- A microplate (127.76 x 85.48 mm, up to 0.5 kg) rests here; a robot sets it down and picks it up by its short ends.
- Datum: nest centre, z from the deck.
- Below: a base 126 x 86 mm, top at z 22. M4 screws go down through it at x ±56, y 0.
- Four posts, 14 mm diameter, stand at x ±71.25, y ±39.5, up to z 50 or more. They locate this part and stop the plate lengthwise.
- The plate's underside must lie at z 34.
- The gripper's pins come down beyond the plate's ends, within y ±30, to 5 mm above its underside.
- Dry laboratory, wiped with ethanol.
- 200 a year.

The posts already stop the plate lengthwise, so this part only has to carry it and guide its long sides. I mill it from 6061, 145 x 94 mm and 14 mm high, then tumble and anodise it against ethanol and scratches.

A channel 86.2 mm wide runs through from end to end at z 34. It leaves 0.36 mm on each side of the plate, and its walls are only 2 mm high with a 1 mm lead-in. The open ends keep the pins' way clear.

Each corner is scooped out to a radius of 7.25 mm, which fits round a post with 0.25 mm of room. So the posts place the tray, and the two M4 screws only hold it down. Their heads end 0.5 mm under the seat. A window of 100 x 64 mm takes weight out of the middle and leaves a ledge about 11 mm wide along each long side.

CAD program (build123d, mm):

```python
"""Nest tray."""

from typing import NamedTuple
from build123d import *

RIGHT, LEFT, BACK, FRONT, UP, DOWN = (Vector(v) for v in ((1, 0, 0), (-1, 0, 0), (0, 1, 0), (0, -1, 0), (0, 0, 1), (0, 0, -1)))
CUT = Mode.SUBTRACT
STANDING = (Align.CENTER, Align.CENTER, Align.MIN)
CLEARANCE = {2: 2.4, 2.5: 2.9, 3: 3.4, 4: 4.5, 5: 5.5, 6: 6.6, 8: 9, 10: 11}
COUNTERBORE = {2: 4.4, 2.5: 5.2, 3: 6.5, 4: 8.1, 5: 9.5, 6: 11}
CAP = "Cap screw"
FLUSH = "Countersunk screw"
POCKET = (128.5, 86.2)


class Screws(NamedTuple):
    """A set of like screws: where their heads bear, the way they go in, and how much they pass before the thread."""
    kind: str
    m: float
    length: float
    grip: float
    way: Vector
    at: list

    def on(self, side):
        """The set on the right (1), or its mirror image on the left (-1)."""
        return self._replace(way=Vector(side * self.way.X, self.way.Y, self.way.Z), at=[(side * x, y, z) for x, y, z in self.at])

    def moved(self, place):
        return self._replace(way=(place * Pos(self.way)).position - place.position, at=[tuple((place * Pos(p)).position) for p in self.at])


def row(middle, pitch, count):
    return [middle + pitch * (k - (count - 1) / 2) for k in range(count)]


def span(middle, size):
    return middle - size / 2, middle + size / 2


def grid(xs, ys, zs):
    """Every point that the given coordinates make."""
    xs, ys, zs = (v if isinstance(v, (list, tuple)) else [v] for v in (xs, ys, zs))
    return [(x, y, z) for x in xs for y in ys for z in zs]


SKIN = 1.5
SEAT = 34
RIM = 2
NEST = (145, 94)
NEST_BASE = (126, 86, 22)
NEST_POST = (14, 50)
NEST_POSTS = grid(row(0, POCKET[0] + NEST_POST[0], 2), row(0, 79, 2), 0)
NEST_SCREWS = Screws(CAP, 4, 40, SEAT - 4.5 + SKIN, DOWN, grid((-56, 56), 0, SEAT - 4.5))


def seated(at, way, across=None):
    """The place of a part whose own z points along way."""
    return Plane(at, x_dir=across, z_dir=way).location


def block(xs, ys, zs, mode=Mode.ADD):
    """A box between the given limits."""
    with Locations(tuple(sum(v) / 2 for v in (xs, ys, zs))):
        Box(*(abs(v[1] - v[0]) for v in (xs, ys, zs)), mode=mode)


def boss(d, at, way, length, start=0.0, mode=Mode.ADD):
    with Locations(*[seated(Vector(p) + way * start, way) for p in at]):
        Cylinder(d / 2, length, align=STANDING, mode=mode)


def hole(d, at, way, depth, start=0.0):
    boss(d, at, way, depth, start, CUT)


def countersink(mouth, d, at, way):
    with Locations(*[seated(p, way) for p in at]):
        Cone(mouth / 2, d / 2, (mouth - d) / 2, align=STANDING, mode=CUT)


def passage(screws, sink=0.0):
    """Clearance holes for a set of screws, counterbored by sink."""
    hole(CLEARANCE[screws.m], screws.at, screws.way, screws.grip)
    if screws.kind == FLUSH:
        countersink(2.24 * screws.m, CLEARANCE[screws.m], screws.at, screws.way)
    if sink:
        hole(COUNTERBORE[screws.m], screws.at, -screws.way, sink)


def outline(*corners):
    """A sketch through corners (u, v), rounded where they are (u, v, radius)."""
    with BuildSketch() as shape:
        Polygon(*[c[:2] for c in corners], align=None)
        for u, v, radius in (c for c in corners if len(c) == 3):
            fillet(shape.vertices().sort_by_distance((u, v, 0))[0], radius)
    return shape.sketch


def window(us, vs, radius):
    return Pos(sum(us) / 2, sum(vs) / 2) * Sketch(outline(*[(i * (us[1] - us[0]) / 2, j * (vs[1] - vs[0]) / 2, radius) for i, j in ((-1, -1), (1, -1), (1, 1), (-1, 1))]).faces())


def slab(sketch, axis, limits, mode=Mode.ADD):
    """Extrudes a sketch between two limits on an axis. Its (u, v) are (y, z) along x, (x, z) along y and (x, y) along z."""
    plane, way = {"x": (Plane.YZ, RIGHT), "y": (Plane.XZ, BACK), "z": (Plane.XY, UP)}[axis]
    extrude(Pos(way * min(limits)) * (plane * sketch), amount=abs(limits[1] - limits[0]), dir=way, mode=mode)


def plate_channel(length, top):
    """The seat of a microplate between two side walls with lead-ins."""
    half = POCKET[1] / 2
    slab(outline((-half, SEAT), (half, SEAT), (half, top - 1), (half + 1, top), (-half - 1, top), (-half, top - 1)), "x", span(0, length), CUT)


top = SEAT + RIM
with BuildPart() as tray:
    block(span(0, NEST[0]), span(0, NEST[1]), (NEST_BASE[2], top))
    for x, y, _ in NEST_POSTS:  # the posts locate the tray
        reach = NEST_POST[0] / 2 + 0.25
        slab(window(span(x + 10 * x / abs(x), 20 + 2 * reach), span(y + 10 * y / abs(y), 20 + 2 * reach), reach), "z", (NEST_BASE[2], top), CUT)
    plate_channel(NEST[0], top)
    slab(window(span(0, 100), span(0, 64), 6), "z", (NEST_BASE[2], top), CUT)
    passage(NEST_SCREWS, 10)

result = tray.part
```
